Under the soft, 2.5 mm thick face of a robot lies a hard shell that supports it and guides the points that pull it. Datum: midway between the eye centres, which are 62 mm apart. Eight anchors, four a side, slide along the surface. The inner brow's is about 15 mm out and 21 up, the outer brow's 43 out and 21 up, both with 7 mm of stroke; the lower lid's is 38 out and 20 down, with 3 mm; the mouth corner's is 27 out and 60 down, with 10 mm on a 40° slant. A cord from inside pulls each with up to 34 N, and no stroke may end on a stop. The shell fixes to M3 threads in two faces 12 mm behind the datum: ±10 mm out and 66 up, ±17 out and 39.5 down. Eyelids of 29 mm diameter, the moving lips and two 6 mm microphones, 82 mm behind and 14 down, need openings. The skin's bead hooks behind its rear edge, 94 mm behind the datum, and below 62 mm down the face moves with the jaw. It must come off for service; 50 a year.

The shell must follow a face and hold eight guides at eight angles, which printing does in one piece; I use PA12 powder, unpainted, since it is never seen.

Its wall is 1.9 mm thick, lies 0.1 mm under the skin and ends in an open rear edge for the bead. Each anchor runs in a pocket sunk into a thickened pad, with a 4.2 mm slot through the pad's floor. The slot goes on 1.5 mm past the stroke, so the servo stops first. Past the end of each slot a lug with a 1.8 mm eye turns the cord inward; the eye is rounded all over, because the cord rubs there at every movement.

The eye openings are 30.8 mm wide and clear the lids by 0.9 mm. A larger opening at mouth and nose frees lips and teeth. Four bosses reach back to the frame, and their screws go in from the front, so the shell lifts straight off once the cords are loose and the microphones unplugged.

CAD program (FreeCAD, mm):

```python
"""Face skull.

The origin is the head's pivot in the neck: the datum between the eyes lies at (0, -74, 92). -y is ahead, z up and +x the robot's left.
"""

import math
import FreeCAD as App
import Part
from FreeCAD import Vector

WALL = 3
HEAD = [(-11, 11, -77, -46, -60, 2, 2), (-8, 21, -85, -30, -54, 2, 2), (-2, 32, -89.5, -4, -43, 2, 2), (8, 44, -92, 28, -27, 2.05, 2), (20, 53, -93.5, 48, -13, 2.1, 2.1),
        (32, 59, -95, 55, -5, 2.2, 2.1), (48, 64.5, -95.5, 60, 1, 2.4, 2.1), (66, 68.5, -94.5, 68, 6, 2.6, 2.2), (92, 71, -93, 79, 9, 2.75, 2.3), (112, 73, -95, 83, 9, 2.7, 2.3),
        (135, 72, -95, 82, 6, 2.55, 2.3), (160, 66, -86, 73, 0, 2.4, 2.2), (180, 52, -67, 55, -4, 2.2, 2.1), (194, 30, -42, 28, -7, 2, 2), (198, 16, -26, 10, -8, 2, 2)]
SKULL_LEVELS = [-11, -10, -8.5, -6.5, -4, -1, 2.5, 6.5, *range(11, 67, 5), 72, 79, 86, 94, 102, 111, 121, 131, 141, 150, 158, 165, 171, 177, 182, 186.5, 190.5, 193.5, 196, 198]
SKIN, SKULL = 2.5, 2  # the skin's wall, and the skull's together with the 0.1 gap between them
EYE_X = 31
EYE_Z = 92
MOUTH_Z = 30
MASK_Y, BEAD = 22, 2  # the face skin ends here under the wig, with a bead that snaps behind the skull
BAR, BARS = 8, {"front": (-58, 158), "middle": (-2, 140), "rear": (44, 140), "harness": (38, 99)}
BAR_SKULL_X = 10
BRACKET_Y = (-62, -46)
BRACKET_SKULL_X = 17
PRINT_GAP = 0.3  # on each side of a printed piece that slides or swings between two others
LID_R = (13.5, 14.5)
ANCHORS = {"inner brow": (113, 12, 0, 7, 1), "outer brow": (113, 33, 0, 7, 1), "lower lid": (72, 31, 0, 3, -1), "mouth corner": (32, 27, 40, 10, 1)}
OVERTRAVEL = 1.5  # each slot goes on this far past the stroke, so that no servo is driven onto a stop
SHOE_PEG = 8
PAD_TOP = -6.8
PAD_BOTTOM = -8.8
TONGUE_W = 3.6
TONGUE_ENDS = (-5, 5.4)
KNOT_HOLE = 1.8
EAR_AT = (8, 78)
MIC_D = 6
SIDES = (1, -1)  # the robot's left and right


def sin(degrees):
    return math.sin(math.radians(degrees))


def cos(degrees):
    return math.cos(math.radians(degrees))


def curve(rows, t):
    """The row at t, on smooth curves that pass through the rows and never overshoot them."""
    k = min(max(sum(r[0] <= t for r in rows) - 1, 0), len(rows) - 2)
    a, b = rows[k], rows[k + 1]
    h = b[0] - a[0]
    s = min(max((t - a[0]) / h, 0), 1)

    def slope(j, i):
        p, q = ((rows[n + 1][i] - rows[n][i]) / (rows[n + 1][0] - rows[n][0]) for n in (max(j - 1, 0), min(j, len(rows) - 2)))
        return 2 * p * q / (p + q) if p * q > 0 else 0

    return [(1 + 2 * s) * (1 - s) ** 2 * a[i] + s * (1 - s) ** 2 * h * slope(k, i) + s * s * (3 - 2 * s) * b[i] + s * s * (s - 1) * h * slope(k + 1, i) for i in range(1, len(a))]


def row_at(rows, z, inset=0):
    """The section at z of the surface that lies inset under that of the rows."""
    row = curve(rows, z)
    if inset:
        near = [(curve(rows, z + inset * sin(a)), inset * cos(a)) for a in range(-80, 81, 5)]
        row[:3] = min(r[0] - d for r, d in near), max(r[1] + d for r, d in near), min(r[2] - d for r, d in near)
    return row


def on_row(row, z, angle):
    """The point of a section at an angle from the front, toward +x."""
    half, front, back, mid, full_front, full_back = row
    s, c = sin(angle), cos(angle)
    n, depth = (full_front, mid - front) if c > 0 else (full_back, back - mid)
    k = (abs(s) ** n + abs(c) ** n) ** (-1 / n)
    return Vector(half * s * k, mid - depth * c * k, z)


def surface(rows, z, angle):
    """A point on a sculpted body, with the directions along its section and out of its surface."""
    at = lambda dz, da: on_row(curve(rows, z + dz), z + dz, angle + da)
    along = (at(0, 0.5) - at(0, -0.5)).normalize()
    out = along.cross(at(0.5, 0) - at(-0.5, 0)).normalize()
    return at(0, 0), along, out


def sculpted(rows, levels, inset=0):
    """A smooth solid through sections at the levels."""
    wires = []
    for z in levels:
        row = row_at(rows, z, inset)
        points = [on_row(row, z, a) for a in range(-180, 180, 10)]
        spline = Part.BSplineCurve()
        spline.interpolate(Points=points, PeriodicFlag=True, Parameters=[float(i) for i in range(len(points) + 1)])
        wires.append(Part.Wire([spline.toShape()]))
    return Part.makeLoft(wires, True, False, False, 8)


def prism(points, start, end, radius):
    """A polygon in x and z, drawn toward the front from start to end, with rounded corners."""
    corners = [Vector(x, -start, z) for x, z in points]
    solid = Part.Face(Part.makePolygon(corners + corners[:1])).extrude(FRONT * (end - start))
    return solid.makeFillet(radius, [e for e in solid.Edges if e.BoundBox.YLength > (end - start) / 2])


def rod(point, way, d, start, end):
    """A cylinder along a direction, from start to end past the point."""
    return Part.makeCylinder(d / 2, end - start, point + way * start, way)


def block(x, y, z):
    """A box between two values on each axis."""
    return Part.makeBox(x[1] - x[0], y[1] - y[0], z[1] - z[0], Vector(x[0], y[0], z[0]))


FRONT = Vector(0, -1, 0)


def head_levels(inset):
    return [HEAD[0][0] + inset + (z - HEAD[0][0]) * (1 - 2 * inset / (HEAD[-1][0] - HEAD[0][0])) for z in SKULL_LEVELS]


def head_body(inset):
    return sculpted(HEAD, head_levels(inset), inset)


def both(points):
    """Points (x, ...) on the left and on the right."""
    return [(side * p[0], *p[1:]) for side in SIDES for p in points]


def symmetric(points):
    """The whole outline of its left half."""
    return list(points) + [(-x, y) for x, y in points[::-1] if x]


def anchor_plane(name, side):
    """An anchor's place at rest, on the skin: y runs along its stroke, and its tongue lies at the origin."""
    z, angle, slant, stroke, lead = ANCHORS[name]
    middle = lead * SHOE_PEG / 2 + stroke / 2  # the plane touches the skin at the middle of the anchor's pocket
    touch, level, out = surface(HEAD, z + middle * cos(slant), side * (angle + middle * sin(slant)))
    along = out.cross(level) * cos(slant) + level * (side * sin(slant))
    return App.Placement(touch - along * (middle - lead * SHOE_PEG), App.Rotation(along.cross(out), along, out, "ZXY"))


SPIGOT_END = PAD_BOTTOM - 2.2
LUG_Y, LUG_Z, LUG_T = {1: 7, -1: 5.5}, SPIGOT_END - 0.3, 2.4  # the cord's eye, past the end of the slot, for a leading and for a trailing shoe


def cord_eye():
    """A lug under the skull, from y = 0 on; it is rounded all over, for the cord turns in it."""
    r = KNOT_HOLE / 2 + 2.2
    low, high = LUG_Z, LUG_Z + 3
    outline = Part.Wire([
        Part.LineSegment(Vector(r, 0, low), Vector(r, 0, high)).toShape(),
        Part.Arc(Vector(r, 0, high), Vector(0, 0, high + r), Vector(-r, 0, high)).toShape(),
        Part.LineSegment(Vector(-r, 0, high), Vector(-r, 0, low)).toShape(),
        Part.Arc(Vector(-r, 0, low), Vector(0, 0, low - r), Vector(r, 0, low)).toShape(),
    ])
    lug = Part.Face(outline).extrude(Vector(0, LUG_T, 0))
    lug = lug.cut(Part.makeCylinder(KNOT_HOLE / 2, LUG_T + 2, Vector(0, -1, LUG_Z), Vector(0, 1, 0)))
    return lug.makeFillet(1, [e for e in lug.Edges if e.BoundBox.YLength < 0.1])


def skull_screws():
    """Seats of the screws that hold the face skull; each boss ends 3 under its seat."""
    spots = [(BAR_SKULL_X, BARS["front"][0] - BAR / 2 - WALL, BARS["front"][1]), (BRACKET_SKULL_X, BRACKET_Y[0] - WALL, 52.5)]
    return [Vector(*p) for p in both(spots)]


def mic_axis(side):
    """A microphone's seat and the direction out of the head."""
    row = row_at(HEAD, EAR_AT[1])
    return Vector(side * (row[0] - SKIN - 0.6), *EAR_AT), Vector(side, 0, 0)


pads, pockets = [], []
for name, (_, _, _, stroke, lead) in ANCHORS.items():
    (low, high), (start, end) = (sorted(lead * y for y in ends) for ends in ((-SHOE_PEG - 5, 6), TONGUE_ENDS))
    travel = stroke + OVERTRAVEL
    lug = travel + LUG_Y[lead]
    eye = cord_eye().translated(Vector(0, lug, 0))
    for side in SIDES:
        at = anchor_plane(name, side).toMatrix()
        pads += [block((-6.5, 6.5), (low - 1.5, lug + LUG_T + 0.3), (PAD_BOTTOM, 5)).transformed(at), eye.transformed(at)]
        pockets += [block((-4.8, 4.8), (low, high + travel), (PAD_TOP - 0.05, 8)).transformed(at),
                    block((-TONGUE_W / 2 - PRINT_GAP, TONGUE_W / 2 + PRINT_GAP), (start, end + travel), (PAD_BOTTOM - 0.5, 0)).transformed(at)]
bosses = [rod(p, FRONT, 9, -WALL, 40) for p in skull_screws()] + [rod(*mic_axis(side), MIC_D + 4, -5, 5) for side in SIDES]

skull = head_body(SKIN + 0.1).common(block((-90, 90), (-120, MASK_Y - BEAD), (MOUTH_Z, 220)))
skull = skull.cut(head_body(SKIN + SKULL).cut(pads + bosses))
skull = skull.cut(pockets + [rod(p, FRONT, 6.4, 0, 50) for p in skull_screws()] + [rod(p, FRONT, 3.4, -5, 1) for p in skull_screws()])
skull = skull.cut([rod(Vector(side * EYE_X, 0, EYE_Z), FRONT, 2 * LID_R[1] + 1.8, 60, 120) for side in SIDES] + [prism(symmetric([(19, 20), (19, 42), (12, 47), (12, 57)]), 70, 120, 2)])
skull = skull.cut([rod(*mic_axis(side), MIC_D + 0.1, -8, 8) for side in SIDES])

result = skull.removeSplitter()
Part.show(result)
```
